The squeezed handle of some locking pliers pivots on the moving jaw, which is 4.8 mm thick there. With that 3.88 mm pivot as datum, x rearward and y toward the other handle, a second 3.88 mm pivot at (8.5, 4.4) carries a link 6.6 mm wide that lies inside the handle; its underside is a half round of 3.3 mm radius. When squeezed, the handle must bear on the link's underside at (38, 0.1). When pushed open it must first turn 6.5 degrees relative to the link, then catch the two upper edges of the link's tail, which are 6.3 mm apart at its end and by then stand at (47.3, 6.8). A soft grip slides over the rear, and the handle should end within 95 mm of the pivot. Hands squeeze with up to 250 N near the end, and about 5,700 N passes between the two pivots. It sees damp and little oil; 300,000 are needed yearly.

A channel open toward the other handle can hold the link and still be pressed from strip. I use 1.8 mm C45, hardened to 44 HRC. The pivots bear at 5,700 / (2 × 1.8 × 3.88), about 410 MPa, and a 250 N squeeze bends the handle to an estimated 320 MPa beside the flanges, where mild strip would yield.

The front narrows to a fork 5.0 mm wide inside, for the jaw; behind it the inside is 7.0 mm, which clears the link by 0.2 mm a side. The back bends by 26 degrees at a knee of 75 mm radius, and the inside of that knee is what bears on the link.

Two flanges are curled over the channel above the link's tail to catch its edges. C45 needs an inner radius of 2.7 mm, so the curl is round, and a 2.2 mm relief at each end frees it from the straight wall. The flanges stand upright in the first die and are curled over a mandrel in the second. The 2.7 mm bends run across the grain, and nickel follows hardening.

CAD program (CadQuery, mm):

```python
"""Lower handle."""

import math

import cadquery as cq

B = cq.Vector(-4, -22.5)  # lower handle on moving jaw
C = cq.Vector(4.5, -18.1)  # compound link in lower handle
SHEET = 1.8  # both handles
HOLE = 4
PLATE = 4.8
CHEEK = PLATE / 2 + 0.1 + SHEET
KNEE, KNEE_RADIUS, FRONT_SLOPE, REAR_SLOPE = cq.Vector(43.5, 0.1), 75, 9, -17
REAR = cq.Location(KNEE, cq.Vector(0, 0, 1), REAR_SLOPE)  # x along the handle's rear, y up from its back
LEVER_HALF, LEVER_BEND = 5.3, 1.5 * SHEET  # the back and the flanges take the least inner radius of C45
LEVER_CORNER = LEVER_BEND + SHEET
BEAD_BEFORE_KNEE, BEAD_STEP, BEAD_ARC, BEAD_RAMP = 30, 0.3, 69, 5  # degrees round the corner, from the back
FORK_BEFORE_BEAD = 7.8  # from here on, the fork is flat down to its foot
JOGGLE_AT, JOGGLE_LONG, JOGGLE_LEAN = (3.7, 0, 0), 1.8, 7
FLANGE_SLOPE, FLANGE_TOP, FLANGE_GAP, FLANGE_FRONT, FLANGE_END = -9, 10.4, 1.4, -1.6, 5.3
FLANGES = cq.Location(KNEE, cq.Vector(0, 0, 1), FLANGE_SLOPE)  # x along the two flanges that are curled over the channel; their front edges sweep back
CURL_FROM, CURL_TO, CURL_FOOT = -2.4, FLANGE_END + 0.5, FLANGE_TOP - LEVER_CORNER
NOTCH, NOTCH_FOOT = 2.2, CURL_FOOT - SHEET / 2  # a relief at each end of the flanges, past the start of their bend
FLANGE_SIDE = [(FLANGE_FRONT - NOTCH - 1, 7.5, 1.5), (FLANGE_FRONT - NOTCH, NOTCH_FOOT, 1), (FLANGE_FRONT, NOTCH_FOOT, 1),
               (FLANGE_FRONT, CURL_FOOT + SHEET, 1.5), (1.1, FLANGE_TOP + 0.5, 0), (FLANGE_END, FLANGE_TOP + 0.5, 0),
               (FLANGE_END, NOTCH_FOOT, 1), (FLANGE_END + NOTCH, NOTCH_FOOT, 1), (FLANGE_END + NOTCH + 1, 6.15, 1)]
FLANGE_PLAN = [(LEVER_HALF - SHEET, CURL_FROM, 0), (LEVER_HALF - SHEET, FLANGE_FRONT, 0), (FLANGE_GAP / 2, 1.5, 1.5), (FLANGE_GAP / 2, CURL_TO, 0)]
WALL_TOP = 7.3
LEVER_END = [(44.5, WALL_TOP, 0), (50.3, -1.5, 0)]
LEVER_SIDE = [(9, -9, 0), (5.8, -3.9, 0.5), (-4.5, -5.5, 4.3), (-3.2, 4, 4.3), (3.8, 6.6, 10), (8.5, 9.9, 15), (21.5, 13.6, 24)]
LEVER_SIDE += [(*(frame * cq.Location((x, y, 0))).toTuple()[0][:2], r) for frame, corners in ((FLANGES, FLANGE_SIDE), (REAR, LEVER_END)) for x, y, r in corners]


def heading(degrees):
    return cq.Vector(math.cos(math.radians(degrees)), math.sin(math.radians(degrees)))


def outline(workplane, corners):
    """A closed polyline through corners (x, y, fillet radius)."""
    for i, (x, y, radius) in enumerate(corners):
        corner = cq.Vector(x, y)
        back, ahead = [(cq.Vector(*c[:2]) - corner).normalized() for c in (corners[i - 1], corners[(i + 1) % len(corners)])]
        half = back.getAngle(ahead) / 2
        reach = radius / math.tan(half)
        start = corner + back * reach
        workplane = workplane.lineTo(start.x, start.y) if i else workplane.moveTo(start.x, start.y)
        if radius:
            middle = corner + (back + ahead).normalized() * (radius / math.sin(half) - radius)
            workplane = workplane.threePointArc(middle, corner + ahead * reach)
    return workplane.close()


def both_sides(corners):
    return corners + [(-x, y, r) for x, y, r in corners[::-1]]


def lever_section(workplane, inset, top):
    half, radius = LEVER_HALF - inset, LEVER_CORNER - inset
    ramp_end = BEAD_ARC + BEAD_RAMP - 90

    def around(x, degrees):
        point = heading(degrees) * radius
        return x + point.x, LEVER_CORNER + point.y

    bead = [around(half - radius - BEAD_STEP, a) for a in (-90, BEAD_ARC / 2 - 90, BEAD_ARC - 90)]
    corner = [around(half - radius, a) for a in (ramp_end, ramp_end / 2, 0)]
    left_bead, left_corner = [[(-x, y) for x, y in arc] for arc in (bead, corner)]
    return (
        workplane.moveTo(*left_bead[0])
        .lineTo(*bead[0])
        .threePointArc(bead[1], bead[2])
        .lineTo(*corner[0])
        .threePointArc(corner[1], corner[2])
        .lineTo(half, top)
        .lineTo(-half, top)
        .lineTo(*left_corner[2])
        .threePointArc(left_corner[1], left_corner[0])
        .lineTo(*left_bead[2])
        .threePointArc(left_bead[1], left_bead[0])
        .close()
    )


def lever_room(inset):
    """All that lies within the lower handle's outer face (inset 0) or its inner face (inset SHEET)."""
    slope, rear = heading(FRONT_SLOPE), heading(REAR_SLOPE)
    bead, fork = KNEE - slope * BEAD_BEFORE_KNEE, CHEEK - inset
    reach = KNEE_RADIUS * math.tan(math.radians(FRONT_SLOPE - REAR_SLOPE) / 2)
    bend_from, bend_to, end = KNEE - slope * reach, KNEE + rear * reach, KNEE + rear * 55
    back = (
        cq.Workplane("XY")
        .moveTo(bead.x, bead.y)
        .lineTo(bend_from.x, bend_from.y)
        .tangentArcPoint((bend_to.x, bend_to.y), relative=False)
        .lineTo(end.x, end.y)
        .wire()
    )
    start = cq.Plane(bead, cq.Vector(0, 0, 1), slope * -1)
    room = lever_section(cq.Workplane(start), inset, 22).sweep(back, transition="transformed")
    room = room.union(
        outline(cq.Workplane(start), both_sides([(LEVER_HALF - inset, inset, LEVER_CORNER - inset), (LEVER_HALF - inset, 22, 0)])).extrude(25)
    )
    room = room.union(
        outline(cq.Workplane(start).workplane(offset=FORK_BEFORE_BEAD), both_sides([(fork, inset, 0), (fork, 22, 0)])).extrude(25 - FORK_BEFORE_BEAD)
    )
    joggle = outline(
        cq.Workplane(cq.Plane(cq.Vector(*JOGGLE_AT), heading(JOGGLE_LEAN), heading(JOGGLE_LEAN - 90))),
        [(-20, fork, 0), (inset / 4, fork, 0), (inset / 4 + 2 * JOGGLE_LONG, fork + 2 * (LEVER_HALF - CHEEK), 0), (-20, 9, 0)],
    ).extrude(30, both=True)
    return room.cut(joggle).cut(joggle.mirror("XY"))


def flange_room(inset):
    """All that lies under the flanges' outer face (inset 0) or their inner face (inset SHEET), down to the handle's back."""
    half = LEVER_HALF - inset
    room = outline(
        cq.Workplane("ZY").workplane(offset=-CURL_FROM),
        both_sides([(half, -3, 0), (half, FLANGE_TOP - inset, LEVER_CORNER - inset)]),
    ).extrude(CURL_FROM - CURL_TO)
    room = room.cut(outline(cq.Workplane("ZX"), both_sides(FLANGE_PLAN)).extrude(12, both=True))
    return cq.Workplane(obj=room.val().moved(FLANGES))


def curl_room():
    """The stretch of the walls' top that is curled in."""
    return (
        cq.Workplane(cq.Plane(FLANGES))
        .center(CURL_FROM, CURL_FOOT)
        .box(CURL_TO - CURL_FROM, 10, 3 * LEVER_HALF, centered=(False, False, True))
    )


lever = lever_room(0).cut(lever_room(SHEET)).cut(curl_room())
lever = lever.union(flange_room(0).intersect(curl_room()).cut(flange_room(SHEET)))
lever = lever.intersect(outline(cq.Workplane("XY"), LEVER_SIDE).extrude(10, both=True))
lever = lever.cut(cq.Workplane("XY").pushPoints([(0, 0), (C - B).toTuple()]).circle(HOLE / 2).extrude(10, both=True))

result = lever
```
